The front wheels of a small floor robot sit on a turret that swivels without end; this is its upper half. Heights are from the axle's axis, x along it. The 3 mm axle turns at 145 rpm, and the wheels' hubs start at x ±12.7. A cap closes the turret from below at height 0, with 2.6 x 8 mm screws 13.2 mm ahead of and behind the centre, in 5.7 mm recesses 0.8 mm deep. Inside, a 14.8 mm bevel gear fills x -3 to -10.85, and its pinion reaches height 10. Above, the robot rests on the turret by a flat ring at 12.9, 10.2 mm inside and 13.6 outside. A fixed spigot, bore 7.3 mm narrowing to 7.1, runs from 13.4 to 22.9 and guides the swivel; a 3 mm shaft turns in its centre. The well is 55 mm across, its roof at 15.2. One wheel, at x 18, may take 27 N. Make 200,000 yearly.

Weight, swivel and axle all meet here, so one moulding holds all three bearings in line. ABS runs well enough in grease at these low speeds.

- The shell is 25 mm wide, which leaves 0.2 mm to each wheel hub, and 36 mm long. Its walls and roof are 1.5 mm.
- A 13 mm shoulder carries the robot's weight on the ring. The 51 mm² of contact sees 0.5 MPa at 27 N.
- The sleeve is 6.8 mm across at its top and 9.7 mm long. With 27 N on one wheel, the shoulder's edge takes part of the tilt and leaves about 27 x 12 = 324 N mm to the sleeve, or 10 MPa at its root.
- The shaft's bore is closest at its lower end, 3.2 mm, next to the pinion.
- The body is split at the axle, so the axle drops into open half-bearings. The screw bosses stand 0.8 mm proud and locate the cap.

CAD program (CadQuery, mm):

```python
"""Turret body. z = 0 is the floor, 14 mm below the axle's axis."""

from math import radians, tan
import cadquery as cq

RIB = 1.5
DRAFT = 1
CORE_DRAFT = 0.6
PILOT_D = 2
BOSS_D = 5.4
TURRET_R, TURRET_W, TURRET_Z = 18, 25, 26.3
SLEEVE_D = 6.8
SLEEVE_Z = 36.6
THRUST_D = 13
THRUST_Z = 26.9
CAP_SCREWS = [(0, -13.2), (0, 13.2)]
CAP_REGISTER = 0.8
SHAFT_D = 3
PLAY = 0.2
LEAD_IN = 0.3
WHEEL_D = 28
AXLE_Z = WHEEL_D / 2


def level(z):
    return cq.Workplane("XY", origin=(0, 0, z))


def lean(height, angle=DRAFT):
    """How far a drafted wall moves over its height."""
    return height * tan(radians(angle))


def boss(d, tip, root, draft=DRAFT, at=(0, 0)):
    """A drafted round boss or core pin, d across at its tip and wider at its root."""
    height = abs(root - tip)
    return cq.Workplane(
        obj=cq.Solid.makeCone(
            d / 2,
            d / 2 + lean(height, draft),
            height,
            pnt=cq.Vector(*at, tip),
            dir=cq.Vector(0, 0, root - tip),
        )
    )


def pilot(mouth, end, at):
    return boss(PILOT_D - 0.1, end, mouth, CORE_DRAFT, at)


def turret_outline(inset=0):
    return (
        cq.Sketch()
        .circle(TURRET_R - inset)
        .rect(TURRET_W - 2 * inset, 2 * TURRET_R + 2, mode="i")
        .vertices()
        .fillet(2.5 - inset)
    )


def axle_bearing():
    return (
        cq.Workplane("YZ", origin=(0, 0, AXLE_Z))
        .circle((SHAFT_D + PLAY) / 2)
        .extrude(TURRET_W / 2 + 1, both=True)
    )


body = (
    level(AXLE_Z)
    .placeSketch(turret_outline())
    .extrude(TURRET_Z - AXLE_Z, taper=DRAFT)
    .faces(">Z")
    .edges()
    .fillet(1)
)
body = body.cut(
    level(AXLE_Z)
    .placeSketch(turret_outline(RIB))
    .extrude(TURRET_Z - RIB - AXLE_Z, taper=DRAFT)
)

boss_top = AXLE_Z - CAP_REGISTER
for screw in CAP_SCREWS:
    body = body.union(boss(BOSS_D, boss_top, TURRET_Z - 1, at=screw))
    body = body.cut(pilot(boss_top, boss_top + 10, screw))

ties = (  # ties between the bosses and the wall
    level(TURRET_Z - 1.2)
    .workplane(invert=True)
    .pushPoints([(0, -16), (0, 16)])
    .rect(RIB, 1.8)
    .extrude(TURRET_Z - 1.2 - AXLE_Z, taper=CORE_DRAFT)
)

body = (
    body.union(ties)
    .union(boss(THRUST_D, THRUST_Z, TURRET_Z))
    .union(boss(SLEEVE_D, SLEEVE_Z, THRUST_Z, CORE_DRAFT))
    .faces(">Z")
    .edges()
    .chamfer(LEAD_IN)
    .cut(boss(SHAFT_D + PLAY, TURRET_Z - RIB, SLEEVE_Z, CORE_DRAFT))  # closest next to the pinion
    .cut(axle_bearing())
)

result = body
```
